When a water cannon loses its power, the crew turns each of its two worm shafts by hand with this piece, against about 1 N m, wet and often in gloves. Measured outward from the end of a fixed neck of 22 mm with a 16.5 mm bore, the shaft has a 10.3 mm shoulder at -5.5 mm, a hexagon of 8.85 mm across flats from there to 6.3 mm, then an 8 mm stub to 11 mm for a 16 x 1.6 mm washer and a circlip, whose groove starts at 8.1 mm. With the power on, a motor turns this shaft at up to 150 rpm. A 13.5 x 1.5 mm O-ring has to close the neck's bore, a push-in plug for a 20 mm hole covers the shaft's end, and a crank handle can be fixed with M4 screws on a 31 mm circle; 1,600 are needed a year.

A hand has to supply 1 N m, so I make the disc 40 mm across: that is 50 N at the rim. It is 10 mm thick with rounded edges, and a 3.5 mm cove behind it gives fingers a hold. Apart from its flutes the outside is round, so it is turned from 6061 bar and painted. A smooth rim is too slippery: with a friction of about 0.2 between a wet glove and paint, a pinch of 90 N between thumb and fingers gives 2 x 0.2 x 90 N x 20 mm = 0.7 N m, not 1 N m. So the rim has six flutes 3 mm deep, milled with a 12 mm cutter, each 30° from the nearest M4 hole, with 4.3 mm of metal between. Thumb and fingers then push on the flutes' sides. Only 0.5 mm above the floor, at a radius of 17.5 mm, a side already leans 27° to the rim, so the same pinch gives 2 x 90 N x tan 27° x 17.5 mm = 1.6 N m even without friction. The flutes' edges are broken before painting.

A 16 mm hub reaches 5.5 mm into the neck with 0.25 mm clearance all round. Its O-ring groove has a 13.9 mm root, which leaves 1.3 mm for a 1.5 mm cord, so the ring seals while it turns. The shoulder stays 0.5 mm off the neck's end.

A broached 9 mm hexagon takes the torque. In front, a 20 mm recess has its floor 0.2 mm beyond the end of the shaft's hexagon, so the washer bears on the knob and the circlip keeps it on. A groove in the recess catches the plug's bead. Three M4 holes take the crank handle. If the power comes back, the motor whirls a fitted handle round at up to 150 rpm, so the cannon must be unplugged, which nobody in the cab can undo, before the knob is turned by hand or a handle goes on, and the handle must come off before it is plugged in again. I ask the designer of the limit switches' cover, 5 mm to the side of the knob, for a yellow label of 40 x 14 mm between its screws: "Unplug first. Handle off before plugging in."

The part in FreeCAD (millimetres):

```python
"""Knob. z points outward from the back of the disc, which is 4.5 mm outside the neck's end; NECK_END, HEX_X and KNOB_X are measured along the shaft from the middle of its worm."""

import FreeCAD as App
import Part
from FreeCAD import Vector
from math import cos, radians, sin, tan

CH = 0.5  # lead-ins and broken edges
NECK_D = 22
NECK_END = 55.5
HEX_AF = 9
HEX_X = 50
KNOB_X, KNOB_D, KNOB_T, KNOB_HUB_D, KNOB_PCD, KNOB_COVE = 60, 40, 10, 16, 31, 3.5
KNOB_SEAL = (13.9, -7, 2.1)  # diameter, middle and width for O-ring 13.5 x 1.5, which shuts the neck; the room behind it is packed with grease
KNOB_FLOOR, KNOB_RECESS_D = 2, 20
KNOB_GROOVE = (21, 5, 2)  # diameter, middle and width, for the dust plug's bead
KNOB_FLUTES = (6, 12, 3)  # number, cutter's diameter and depth, for the grip of a wet glove; their edges are broken before painting

Z = Vector(0, 0, 1)


def around(shape, count, start=0):
    """Copies of a shape evenly spaced around the z axis."""
    return [shape.rotated(Vector(), Z, start + 360 * k / count) for k in range(count)]


def outline(points):
    """A face through corners (radius, z) or (radius, z, blend radius) of a turned piece."""
    corners = [Vector(p[0], 0, p[1]) for p in points]
    path = []  # each corner's point, or the start, middle and end of its arc
    for k, here in enumerate(corners):
        if len(points[k]) == 2:
            path.append((here,))
            continue
        radius = points[k][2]
        come = (here - corners[k - 1]).normalize()
        go = (corners[(k + 1) % len(corners)] - here).normalize()
        half = come.getAngle(go) / 2
        reach = radius * tan(half)
        middle = here + (go - come).normalize() * (radius / cos(half) - radius)
        path.append((here - come * reach, middle, here + go * reach))
    edges = []
    for before, corner in zip([path[-1], *path], path):
        edges.append(Part.LineSegment(before[-1], corner[0]).toShape())
        if len(corner) == 3:
            edges.append(Part.Arc(*corner).toShape())
    return Part.Face(Part.Wire(edges))


def groove(diameter, middle, width):
    return Part.makeCylinder(diameter / 2, width, Vector(0, 0, middle - width / 2))


KNOB_HUB_Z, KNOB_SHOULDER = HEX_X - KNOB_X, NECK_END + 0.5 - KNOB_X
KNOB_OUTSIDE = [(KNOB_HUB_D / 2 - CH, KNOB_HUB_Z), (KNOB_HUB_D / 2, KNOB_HUB_Z + CH), (KNOB_HUB_D / 2, KNOB_SHOULDER), (NECK_D / 2, KNOB_SHOULDER), (NECK_D / 2, 0, KNOB_COVE), (KNOB_D / 2, 0, 2), (KNOB_D / 2, KNOB_T, 1)]
KNOB_RECESS = [(KNOB_RECESS_D / 2 + CH, KNOB_T), (KNOB_RECESS_D / 2, KNOB_T - CH), (KNOB_RECESS_D / 2, KNOB_FLOOR)]

knob = outline([(0, KNOB_HUB_Z), *KNOB_OUTSIDE, *KNOB_RECESS, (0, KNOB_FLOOR)]).revolve(Vector(), Z, 360)
knob.rotate(Vector(), Z, 30)  # puts the seam in a flute
knob = knob.cut(groove(*KNOB_GROOVE))

root, middle, width = KNOB_SEAL
knob = knob.cut(groove(KNOB_HUB_D + 1, middle, width).cut(groove(root, middle, width)))

hex_radius = HEX_AF / 2 / cos(radians(30))
hex_points = [Vector(hex_radius * cos(radians(60 * k)), hex_radius * sin(radians(60 * k)), -KNOB_T) for k in range(6)]
hexagon = Part.Face(Part.makePolygon(hex_points + hex_points[:1]))
knob = knob.cut(hexagon.extrude(Vector(0, 0, 2 * KNOB_T)))

hole = Part.makeCylinder(4 / 2, 2 * KNOB_T, Vector(KNOB_PCD / 2, 0, KNOB_SHOULDER))
for tool in around(hole, 3):
    knob = knob.cut(tool)

count, cutter, depth = KNOB_FLUTES
flute = Part.makeCylinder(cutter / 2, 2 * KNOB_T, Vector((KNOB_D + cutter) / 2 - depth, 0, KNOB_SHOULDER))
for tool in around(flute, count, 30):  # clear of the M4 holes
    knob = knob.cut(tool)

result = knob
Part.show(result)
```
